The hub of an ironless motor's rotor joins coil, commutator and shaft. Distances run back from the rear bearing's inner ring.

- Shaft: 3 mm, with a flat 0.4 mm deep from 3.4 to 7.4 mm. It takes 16 mNm at up to 5,300 rpm.
- Bearing: the inner ring, 4.3 mm across, takes the rotor's axial preload. The outer ring, tube and magnet stand still and also end at 0.
- Coil: bore 17.5 mm, rear end at 3.6 mm.
- Seven copper segments, 6 degrees apart, insulated from each other and the shaft: flat risers from 3.1 to 3.6 mm, bars from 4.4 to 8.8 mm, bent tangs to 10.2 mm. Coil taps are soldered to the risers in place.
- Brushes: run on a 6.5 mm track from 5.5 to 8.5 mm, and slide on from the rear.
- The fixed brush cap begins at 11.3 mm.
- 2,000 a year, in air at 0 to 60 °C.

Soldering next to the hub rules out a plastic that melts, so this is a thermoset epoxy, moulded round the shaft and segments. It fills the shaft's flat, which carries the torque.

A nose 4.2 mm across bears on the inner ring only. Its 0.6 mm height keeps the disc off the magnet. The disc is 17.4 mm across and 3 mm thick, which gives the coil a glue joint with 0.05 mm of room.

The bars must not lift under the brushes. A 9.5 mm band closes over their first 0.6 mm, and the tip behind them buries the tangs.

Slots 0.4 mm deep and about 0.34 mm wide separate the bars, so the brushes never rub on plastic between them. They run out at the rear, so the mould can draw along the shaft. The track is skimmed to 6.5 mm after moulding, which makes it true to the shaft. The tip's chamfer leads the brushes on.

The part in FreeCAD (millimetres):

```python
"""Coil plate. Its band closes over the bars' front ends, and its tip over their tangs; the slots between them stay open."""

import FreeCAD as App
import Part
from FreeCAD import Vector
from math import cos, radians, sin

EDGE = 0.3
PLAY = 0.05
BOND = 0.1
MOTOR_D = 28
PLATE_T = 2.4
PLATE_SPIGOT = 3.5
TUBE_L = 27
TUBE_NOSE = 4.5
FAST_SEAT_Z = 5
SHAFT_D = 3
TUBE_X = PLATE_T + PLATE_SPIGOT - TUBE_NOSE
TUBE_END_X = TUBE_X + TUBE_L
SHAFT_X, SHAFT_L, KEY_L, KEY_DEPTH = -6.3, 59, 4, 0.4  # the key flat locks the coil plate
COLLAR_L = 7.8
NOSE_D = 4.2
NOSE_H = 0.6
ROTOR_GROOVE = 2.3
ROTOR_CLIP_T = 0.6
COIL_BORE = 17.5
DISC_T, BAND_D, BAND_L, CORE_L = 3, 9.5, 1.4, 10.8
SEGMENTS, COMMUTATOR_D, SEGMENT_T, SEGMENT_L, SLOT_ANGLE, SKIM = 7, 6.5, 0.5, 5.7, 6, 0.1
RISER_W, RISER_R, RISER_BEND, RISER_NECK = 0.8, 8.2, 0.4, 1.3
TANG_NECK, TANG_L, TANG_ANGLE = 0.3, 0.7, 45
CORE_D = COMMUTATOR_D + 2 * (SKIM - SEGMENT_T)
DISC_Z = NOSE_H + DISC_T
RISER_Z = DISC_Z - SEGMENT_T
TRACK_Z = DISC_Z + BAND_L
KEY_Z = TUBE_END_X + CORE_L / 2 - SHAFT_X
ROTOR_GROOVE_Z = TUBE_X + FAST_SEAT_Z - COLLAR_L - ROTOR_CLIP_T - SHAFT_X
UP = Vector(0, 0, 1)


def polar(r, angle):
    return r * cos(radians(angle)), r * sin(radians(angle))


def round_step(d, z0, z1):
    """A turned diameter, or a bore, from z0 to z1."""
    return Part.makeCylinder(d / 2, z1 - z0, Vector(0, 0, z0))


def turn_down(shape, d, z0, z1):
    """Takes off all that lies outside a diameter, from z0 to z1."""
    ring = round_step(2 * MOTOR_D, z0, z1).cut(round_step(d, z0, z1))
    return shape.cut(ring)


def rims(shape, *places):
    """The circular edges at each (diameter, z)."""
    return [e for e in shape.Edges if isinstance(e.Curve, Part.Circle) for d, z in places
            if abs(2 * e.Curve.Radius - d) < 1e-3 and (e.Curve.Center - Vector(0, 0, z)).Length < 1e-3]


def make_motor_shaft():
    shaft = round_step(SHAFT_D, 0, SHAFT_L)
    shaft = shaft.makeChamfer(EDGE, rims(shaft, (SHAFT_D, 0), (SHAFT_D, SHAFT_L)))
    shaft = turn_down(shaft, ROTOR_GROOVE, ROTOR_GROOVE_Z, ROTOR_GROOVE_Z + ROTOR_CLIP_T + PLAY)
    key = Part.makeBox(2 * KEY_DEPTH, SHAFT_D, KEY_L,
                       Vector(SHAFT_D / 2 - KEY_DEPTH, -SHAFT_D / 2, KEY_Z - KEY_L / 2))
    return shaft.cut(key)


def bent_strip(x, z, start, end, lead, tail):
    """A flat strip, bent about (x, z) from one angle to another, with a straight length before and after."""
    def point(r, angle, along=0):
        (rx, rz), (ax, az) = polar(r, angle), polar(along, angle + 90)
        return Vector(x + rx + ax, -RISER_W / 2, z + rz + az)

    inner, outer, half = RISER_BEND, RISER_BEND + SEGMENT_T, (start + end) / 2
    outline = Part.Wire([
        Part.makeLine(point(inner, start, -lead), point(inner, start)),
        Part.Arc(point(inner, start), point(inner, half), point(inner, end)).toShape(),
        Part.makeLine(point(inner, end), point(inner, end, tail)),
        Part.makeLine(point(inner, end, tail), point(outer, end, tail)),
        Part.makeLine(point(outer, end, tail), point(outer, end)),
        Part.Arc(point(outer, end), point(outer, half), point(outer, start)).toShape(),
        Part.makeLine(point(outer, start), point(outer, start, -lead)),
        Part.makeLine(point(outer, start, -lead), point(inner, start, -lead)),
    ])
    return Part.Face(outline).extrude(Vector(0, RISER_W, 0))


def make_commutator_segment():
    """A curved bar, with a riser for its tap at one end and an anchor tang at the other."""
    inner, outer = CORE_D / 2, CORE_D / 2 + SEGMENT_T
    middle, bend = inner + SEGMENT_T / 2, RISER_BEND + SEGMENT_T / 2
    span = 360 / SEGMENTS - SLOT_ANGLE
    profile = Part.Face(Part.makePolygon([
        Vector(inner, 0, RISER_NECK), Vector(outer, 0, RISER_NECK),
        Vector(outer, 0, SEGMENT_L), Vector(inner, 0, SEGMENT_L), Vector(inner, 0, RISER_NECK)]))
    bar = profile.rotated(Vector(), UP, -span / 2).revolve(Vector(), UP, span)
    bend_x, bend_z = middle + bend, SEGMENT_T / 2 + bend
    riser = bent_strip(bend_x, bend_z, 180, 270, RISER_NECK - bend_z, RISER_R - bend_x)
    tang = bent_strip(middle - bend, SEGMENT_L + TANG_NECK, 0, TANG_ANGLE, TANG_NECK, TANG_L)
    return bar.multiFuse([riser, tang])


def rotor_inserts():
    """The shaft and the segments, as they stand in the coil plate's mould."""
    segment = make_commutator_segment().translated(Vector(0, 0, RISER_Z))
    return [make_motor_shaft().translated(Vector(0, 0, SHAFT_X - TUBE_END_X)),
            *[segment.rotated(Vector(), UP, 360 * k / SEGMENTS) for k in range(SEGMENTS)]]


inserts, tip_d = rotor_inserts(), COMMUTATOR_D + 2 * SKIM
plate = round_step(NOSE_D, 0, NOSE_H).multiFuse([
    round_step(COIL_BORE - BOND, NOSE_H, DISC_Z),
    round_step(BAND_D, DISC_Z, TRACK_Z),
    round_step(CORE_D, TRACK_Z, CORE_L),
    round_step(tip_d, RISER_Z + SEGMENT_L, CORE_L),
]).removeSplitter()
plate = plate.makeChamfer(2 * EDGE, rims(plate, (tip_d, CORE_L)))  # lead-in for the brushes

wedge = Part.Face(Part.makePolygon([
    Vector(0, 0, TRACK_Z),
    Vector(*polar(tip_d, -SLOT_ANGLE / 2), TRACK_Z),
    Vector(*polar(tip_d, SLOT_ANGLE / 2), TRACK_Z),
    Vector(0, 0, TRACK_Z)])).extrude(UP * CORE_L)
slot = wedge.cut(round_step(CORE_D, TRACK_Z, TRACK_Z + CORE_L))
plate = plate.cut([slot.rotated(Vector(), UP, (180 + 360 * k) / SEGMENTS) for k in range(SEGMENTS)])

plate = plate.cut(inserts)
result = turn_down(plate, COMMUTATOR_D, TRACK_Z, CORE_L)
Part.show(result)
```
